- Lid over three cells that hold the live contacts of a 480 V switch. It keeps fingers out when the box is open, and holds the arc chutes upright.
- Datum: tops of the cell walls, all at one level; x = 0 on the front wall, y = 0 on the middle pole.
- Threaded M5 inserts at x = 0 and -60, y = ±28.5.
- The rear wall's inner face is at x = -77.4; the outer side walls are centred at y = ±80.5.
- Poles at y = 0 and ±57. In each, chute legs 10 mm long and 1.5 mm thick rise 1.5 mm above the walls at x = -10 and -64, 11.75 mm to each side of the pole.
- Arc gas must escape at the rear, by a gap too narrow for a finger.
- A steel shelf passes 3 mm above the walls.
- 1,500 a year.

An insulating board that resists arcs and tracking is needed, and it must be thin: the steel shelf leaves 3 mm. I take 1.5 mm GPO-3 laminate, which leaves half of that free.

The outline is 80 x 167 mm. It covers the side walls and runs 7 mm past the middle of the front wall, but stops about 4 mm short of the rear wall. That gap is the vent: open across each cell for gas, closed to a finger.

Twelve slots take the tops of the chute legs and keep the chutes upright. They are 2 mm wide with straight sides 10.5 mm long, so a square-cornered 10 mm leg fits between the rounded ends. Those ends suit the process, routing; a laser would char the edges, and charred edges track. Four 5.5 mm holes take the M5 screws.

CAD program (OpenSCAD, mm):

```openscad
// Arc shield. Its origin is the middle of its underside, at x = -33 from the brief's datum.
// GUARD_X (the front wall), CHUTE_X, SHIELD_X and the x of SHIELD_SCREWS count from the middle of the box.

$fn = 96;

BOARD = 1.5;
M5_HOLE = 5.5;
POLE_PITCH = 57;
POLES = [-POLE_PITCH, 0, POLE_PITCH];
BETWEEN = [-POLE_PITCH / 2, POLE_PITCH / 2];
GUARD_X = -126;
CHUTE_X = -171;
CHUTE_W = 22;
TONGUE = 10;
CHEEK_LEGS = [-19, 35];
CHEEK_Y = (CHUTE_W + BOARD) / 2;
SOCKET = [TONGUE + 0.5, BOARD + 0.5];  // between end centres, width
SHIELD_X = -159;
SHIELD_L = 80;
SHIELD_W = 167;
SHIELD_SCREWS = [for (x = [-186, GUARD_X], y = BETWEEN) [x, y]];

module rounded_rectangle(size, r) {
    offset(r = r)
        square([size[0] - 2 * r, size[1] - 2 * r], center = true);
}

module slot(separation, width) {
    hull()
        for (s = [-1, 1])
            translate([s * separation / 2, 0])
                circle(d = width);
}

module shield() {
    linear_extrude(height = BOARD)
        difference() {
            rounded_rectangle([SHIELD_L, SHIELD_W], 3);

            for (pole = POLES, x = CHEEK_LEGS, s = [-1, 1])
                translate([CHUTE_X + x - SHIELD_X, pole + s * CHEEK_Y])
                    slot(SOCKET[0], SOCKET[1]);

            for (p = SHIELD_SCREWS)
                translate([p[0] - SHIELD_X, p[1]])
                    circle(d = M5_HOLE);
        }
}

shield();
```
